In a 14 mm cylinder at up to 8 bar, this part turns air into 123 N of thrust and carries a ring magnet (13 × 8 × 2 mm), a plastic guide ring (12 mm bore, 1.79 mm long) and a two-way seal (14 × 10 × 1.5 mm), in that order from the front. Its front face, the datum, is clamped with 2,250 N against a flat disc by an M4 stud that reaches 9.8 mm deep behind a 4.18 mm pilot 1.8 mm long; the clamp must not load the magnet, and a socket from behind applies 1.8 N m. After 20 mm of travel it must land, with 1.2 kN, on a flat face 27.65 mm behind the datum's forward position, which has a recess 10 mm across and 3 mm deep; yearly need 4,000.

Travel sets the length: 27.65 less 20 leaves 7.65 mm from front face to landing face. I spend it on a 2.15 mm hub for the magnet, a 1.85 mm seat for the guide ring, and a 1.85 mm seal groove between two 0.9 mm lands. The hub is 0.15 mm longer than the magnet, so the clamp passes through metal and the brittle ring is only glued. The hub's face keeps 24 mm², giving 93 MPa, which 6061-T6 bears.

The lands are 13.7 mm across and stay off the cylinder wall; the guide ring runs on it instead. The ring slips on from the front and is then held by the magnet.

Behind the landing face a 7 mm hexagon, 2.4 mm long, takes the socket and fits the recess. It also lengthens the thread. A 4.2 mm bore, 2.2 mm deep, centres the piston on the pilot. Bore, ring seats and groove are turned in one chucking, so they run true to each other.

The part in CadQuery (millimetres):

```python
"""Piston."""

import math

import cadquery as cq

edge_break = 0.3
piston_seal_bore = 10
magnet_bore = 8
magnet_t = 2
hub_l = magnet_t + 0.15  # the rod clamps the hub, not the magnet
guide_bore = 12
guide_l = 1.85
piston_d, piston_land, seal_groove_w = 13.7, 0.9, 1.85
slip = 0.06  # taken off the piston's ring seats
pilot_d, pilot_depth = 4.2, 2.2  # bored seat that centres the piston on the rod
hex_af, hex_d, hex_face_d, hex_l = 7, 7.9, 7.3, 2.4  # a 7 mm socket tightens the piston to 1.8 N m
piston_l = hub_l + guide_l + seal_groove_w + 2 * piston_land
stud_d = 4

hub_r = (magnet_bore - slip) / 2
guide_r = (guide_bore - slip) / 2
land_z = hub_l + guide_l

section = [
    (0, 0),
    (hub_r - edge_break, 0),
    (hub_r, edge_break),
    (hub_r, hub_l),
    (guide_r - edge_break, hub_l),
    (guide_r, hub_l + edge_break),
    (guide_r, land_z),
    (piston_d / 2, land_z),
    (piston_d / 2, land_z + piston_land),
    (piston_seal_bore / 2, land_z + piston_land),
    (piston_seal_bore / 2, land_z + piston_land + seal_groove_w),
    (piston_d / 2, land_z + piston_land + seal_groove_w),
    (piston_d / 2, piston_l),
    (0, piston_l),
]

hex_prism = (
    cq.Workplane("XY", origin=(0, 0, piston_l))
    .polygon(6, hex_af / math.cos(math.pi / 6))
    .extrude(hex_l)
)
hex_head = (
    cq.Workplane("XY", origin=(0, 0, piston_l))
    .circle(hex_d / 2)
    .extrude(hex_l)
    .faces(">Z")
    .edges()
    .chamfer((hex_d - hex_face_d) / 2)
    .intersect(hex_prism)
)

piston = (
    cq.Workplane("XZ")
    .polyline(section)
    .close()
    .revolve(360, (0, 0, 0), (0, 1, 0))
    .union(hex_head)
    .faces("<Z")
    .workplane(origin=(0, 0, 0))
    .cskHole(pilot_d, pilot_d + 2 * edge_break, 90, depth=pilot_depth)
    .faces("<Z")
    .workplane(origin=(0, 0, 0))
    .hole(stud_d)
)

result = piston
```
